Hold a 5 kg battery down on its tray, so that it stays put when the robot bumps over a step or is laid on its side; allow 150 N upward.

Origin: middle of the tray's top face. The pack is 140 mm wide in x, 170 long in y and 135 high. A 3 mm foam pad, 120 mm in x and 44 in y, lies on the middle of its top and should be squeezed to 2 mm. The tray has M3 threads at (±84, ±15), and upturned lips that hold the pack lengthways. Pack and your piece go up together on the tray through an opening 186 mm wide in x; the tray's plate is wider and stops beneath it. The pack's plug recess begins at y = 50 and must stay open. We build 3,000 a year, for indoor use.

With threads on both sides of the pack, a hat-shaped band over the top is the shortest way to hold it. Its inside height is 137 mm: the 135 mm pack plus the foam at 2 mm. The foam then keeps a steady pressure and takes up the pack's tolerance.

The band is 2 mm steel DC01, laser-cut, folded four times and zinc plated. If the foam spreads 150 N over the middle 120 mm of the 144 mm top, a 50 mm width bends at about 95 MPa. That width also gives room for two screws in each foot and ends 25 mm short of the plug recess.

The legs stand 1 mm off the pack's sides, so they also hold it sideways. The feet end at x ±91 and pass the opening with 2 mm to spare on each side.

CAD program (CadQuery, mm):

```python
"""Battery strap."""

import cadquery as cq

CLEAR = {3: 3.4, 4: 4.5, 5: 5.5, 6: 6.6, 8: 9}
SHEET_T = 2
BATTERY_H = 135
HATCH_X = 93
STRAP_W, STRAP_X, STRAP_SCREW, PAD_T, PAD_SQUEEZE = 50, 72, (84, 15), 3, 1


def along(corners):
    """Picks the edges across the strap that pass through these corners in x and z, on either side."""
    return lambda e: any(
        abs(abs(e.Center().x) - x) < 0.01 and abs(e.Center().z - z) < 0.01 for x, z in corners
    )


top, toe = BATTERY_H + PAD_T - PAD_SQUEEZE + SHEET_T / 2, HATCH_X - 2
inside, outside = STRAP_X - SHEET_T / 2, STRAP_X + SHEET_T / 2
under, over = top - SHEET_T / 2, top + SHEET_T / 2
half = [
    (toe, 0),
    (toe, SHEET_T),
    (outside, SHEET_T),
    (outside, over),
]
half_under = [(-inside, under), (inside, under), (inside, 0)]

strap = (
    cq.Workplane("XZ")
    .polyline(half + [(-x, z) for x, z in half[::-1]] + [(-inside, 0)] + half_under)
    .close()
    .extrude(STRAP_W / 2, both=True)
)

# the inner radius is one thickness
strap = strap.edges("|Y").filter(along([(inside, 0), (outside, over)])).fillet(2 * SHEET_T)
strap = strap.edges("|Y").filter(along([(outside, SHEET_T), (inside, under)])).fillet(SHEET_T)

screws = (
    cq.Workplane("XY")
    .rect(2 * STRAP_SCREW[0], 2 * STRAP_SCREW[1], forConstruction=True)
    .vertices()
    .circle(CLEAR[3] / 2)
    .extrude(SHEET_T)
)
strap = strap.cut(screws)

result = strap
```
